Design the toothed wheel that drives a 150 mm rubber track by its middle lugs. Positions are from the track's middle plane, outward positive.

- Track: 60 mm pitch, with its cords 6 mm above the inner face. The lugs are 26 mm wide (±13), 18 mm high, 28 mm long at the face and 14 mm at the tip. Guide horns begin at ±31 mm.
- One turn moves the track 540 mm.
- Steel hub: 39.92 mm pilot, and a 70 mm flange whose outer face is at −6 mm, with six M6 threads on a 52 mm circle.
- A fixed bearing housing, 62 mm across, reaches out to −27 mm.
- A 4 mm steel plate closes the outer side, flush with the hub's end at +26 mm.
- Peak torque 105 N m; stones and mud.
- 120 a year, with no money for casting patterns.

A turn of 540 mm at 60 mm pitch means nine teeth. The cords then run at a radius of 540 / 2π = 86 mm; taking off their 6 mm gives a 160 mm wheel.

It is turned from a sawn 6061 disc. The nine gaps are milled from the outer face, which leaves them open for a plain cutter, and the steel plate closes them. They stop at −15 mm, 2 mm clear of the lugs, and leave a solid ring behind. Their floors lie at 59.5 mm radius, 2.5 mm below the lug tips, and their flanks open at 24° so lugs can roll in and out.

A 104 mm recess in the back takes hub flange and housing. Six holes pass the hub's screws. Each tooth has an M6 thread for the plate, with nearly 8 mm of metal beside it. The back ends at −28 mm, 3 mm off the horns. Powder coat finishes it, with the bore, the threads and the faces that meet hub flange and plate masked: even 0.06 mm of coat would close the 40 mm bore to 39.88 mm, and the hub's 39.92 mm pilot would not go in.

CAD program (CadQuery, mm):

```python
"""Sprocket."""

import math
import cadquery as cq

M6_CLEAR = 6.6
LEAD = 0.5  # lead-in chamfer
TOOTH_THREAD = 11
SPROCKET_D = 160
TEETH = 9
TOOTH_SCREW_R = 68
SPROCKET_Z = (-28, 22)
SPROCKET_RECESS = 104
GAP_ROOT, GAP_ANGLE, GAP_R, GAP_FLOOR = (59.5, 9.5), 24, 6.5, -15  # the gap between two teeth takes a lug of the 150 x 60 track
HUB_SCREWS = 6
HUB_CIRCLE_R = 26
HUB_PILOT_D = 40
HUB_FLANGE = -6


def polar(origin, length, angle):
    return origin[0] + length * math.cos(math.radians(angle)), origin[1] + length * math.sin(math.radians(angle))


def turned(*points):
    """A piece revolved about z from (diameter, z) points."""
    return cq.Workplane("XZ").polyline([(d / 2, z) for d, z in points]).close().revolve(360, (0, 0, 0), (0, 1, 0))


def drill_point(d):
    return 0.3 * d


TAP_DRILL = {3: 2.5, 4: 3.3, 5: 4.2, 6: 5, 8: 6.8, 10: 8.5}
COARSE = {3: 0.5, 4: 0.7, 5: 0.8, 6: 1, 8: 1.25, 10: 1.5}


def blind_thread(m, depth, face=0, way=-1, pitch=None):
    """(diameter, z) points of a blind tapped hole, from its drill point out to the face."""
    core, drilled = m - pitch if pitch else TAP_DRILL[m], depth + 3 * (pitch or COARSE[m])
    return [(0, face + way * (drilled + drill_point(core))), (core, face + way * drilled), (core, face + way * depth), (m, face + way * depth), (m, face)]


TOOTH_SCREWS = [polar((0, 0), TOOTH_SCREW_R, 360 * k / TEETH) for k in range(TEETH)]
HUB_HOLES = [polar((0, 0), HUB_CIRCLE_R, 360 * (k + 0.5) / HUB_SCREWS) for k in range(HUB_SCREWS)]


def sprocket_blank():
    back, face = SPROCKET_Z
    return turned((SPROCKET_RECESS, back), (SPROCKET_D - 3, back), (SPROCKET_D, back + 1.5), (SPROCKET_D, face), (HUB_PILOT_D, face), (HUB_PILOT_D, HUB_FLANGE + LEAD),
                  (HUB_PILOT_D + 2 * LEAD, HUB_FLANGE), (SPROCKET_RECESS, HUB_FLANGE))


def tooth_gap():
    """About +x, drawn on past the rim."""
    tip = polar(GAP_ROOT, 40, GAP_ANGLE)
    return (
        cq.Workplane("XY", origin=(0, 0, GAP_FLOOR))
        .polyline([GAP_ROOT, (GAP_ROOT[0], -GAP_ROOT[1]), (tip[0], -tip[1]), tip])
        .close()
        .extrude(SPROCKET_Z[1] - GAP_FLOOR)
        .edges("|Z")
        .fillet(GAP_R)
    )


sprocket = sprocket_blank()

gap = tooth_gap()
for k in range(TEETH):
    sprocket = sprocket.cut(gap.rotate((0, 0, 0), (0, 0, 1), 360 * (k + 0.5) / TEETH))

sprocket = (
    sprocket.copyWorkplane(cq.Workplane("XY", origin=(0, 0, SPROCKET_Z[1])))
    .pushPoints(HUB_HOLES)
    .hole(M6_CLEAR)
)

tooth_thread = turned(*blind_thread(6, TOOTH_THREAD, SPROCKET_Z[1]), (0, SPROCKET_Z[1]))
for x, y in TOOTH_SCREWS:
    sprocket = sprocket.cut(tooth_thread.translate((x, y, 0)))

result = sprocket
```
